Between a prosthetic hand and its wristband, motor leads and a thin spring leaf cross the back of the wrist and need a skin that keeps out dust and sweat; 300 are needed a year. Each end goes over a rectangular spigot 29.8 by 12.8 mm and 3 mm long, the two spigots are 35 mm apart at rest, and the parts behind them, with which the skin should lie flush, are 31 by 14 mm with 4 mm corners, save for the two next to the arm at the wristband's end, which have 1 mm. As the wrist bends, the face away from the arm grows by up to 36 mm and shrinks by up to 21 mm, and the contents need 23.4 by 6.4 mm in the middle.

The skin must go from 35 mm to 71 mm and down to 14 mm, many times a day. Stretching a plain sleeve to twice its length would pull on the wrist, so the length is stored in folds.

Ten folds at 3.5 mm pitch fill the 35 mm. Each is 3 mm deep, and they lie about 80 mm long when drawn flat, so the longest face never has to stretch. With a 0.6 mm wall they close to 10 × 2 × 0.6 = 12 mm, below the 14 mm that is left.

The folds go inward from the 31 by 14 mm outline. That keeps the outside flush, save at two corners, and leaves 23.8 by 6.8 mm clear for the contents. At the wristband's end the two 1 mm corners next to the arm stand 1.2 mm proud of the skin; that part must be rounded to 4 mm where it meets the skin before it is made. Fold roots and crests are round, so the bending is spread.

Plain 3 mm collars at the ends fit the spigots. They go on with hardly any stretch, which neither holds them nor keeps out sweat, so both are bonded on with silicone adhesive. The material is silicone, soft on the skin, compression moulded round a ribbed core and stretched off it.

The part in FreeCAD (millimetres):

```python
"""Bellows cover."""

import math

import FreeCAD as App
import Part
from FreeCAD import Vector

BAND_W = 31
BELLOWS_T, BELLOWS_MID, BELLOWS_CORNER, BELLOWS_WALL = 14, 8.5, 4, 0.6
NECK_END = 101
COLLAR_L = 3
RIBS = 10
RIB_PITCH = 3.5
RIB_DEPTH = 3
RIBS_Z, NOSE_Z = NECK_END + COLLAR_L, NECK_END + 2 * COLLAR_L + RIBS * RIB_PITCH


def both(width, middle=0):
    return middle - width / 2, middle + width / 2


def outline(corners):
    """A closed wire through square corners (point, radius), sharp where the radius is 0."""
    edges = []
    for i, (p, p_radius) in enumerate(corners):
        q, radius = corners[(i + 1) % len(corners)]
        after = corners[(i + 2) % len(corners)][0]
        along = (q - p).normalize()
        onward = (after - q).normalize()
        bend = q - along * radius
        edges.append(Part.LineSegment(p + along * p_radius, bend).toShape())
        if radius:
            middle = q + (onward - along) * (radius * (1 - math.sqrt(0.5)))
            edges.append(Part.Arc(bend, middle, q + onward * radius).toShape())
    return Part.Wire(edges)


def bellows_section():
    u, v = both(BAND_W), both(BELLOWS_T, BELLOWS_MID)
    return outline([(Vector(a, b, NECK_END), BELLOWS_CORNER)
                    for a, b in ((u[0], v[0]), (u[1], v[0]), (u[1], v[1]), (u[0], v[1]))])


def bellows_wave(wall):
    """One side of the folded wall, as (depth, z, radius). Laid flat its folds are 80 long, and 12 when they are shut."""
    root = (RIB_PITCH / 2 - BELLOWS_WALL) / 2 + wall
    crest = RIB_PITCH / 2 - root - 0.01
    wave = [(wall, NECK_END, 0)]
    for z in (RIBS_Z + (k + 0.5) * RIB_PITCH for k in range(RIBS)):
        wave += [(wall, z - root, crest), (wall + RIB_DEPTH, z - root, root - 0.01),
                 (wall + RIB_DEPTH, z + root, root - 0.01), (wall, z + root, crest)]
    return wave + [(wall, NOSE_Z, 0)]


# The wall's profile stands where the straight part of the section begins
x, y = -BAND_W / 2 + BELLOWS_CORNER, BELLOWS_MID - BELLOWS_T / 2
wave = bellows_wave(0) + bellows_wave(BELLOWS_WALL)[::-1]
profile = outline([(Vector(x, y + depth, z), radius) for depth, z, radius in wave])

cover = bellows_section().makePipeShell([profile], True, False)

result = cover.removeSplitter()
Part.show(result)
```
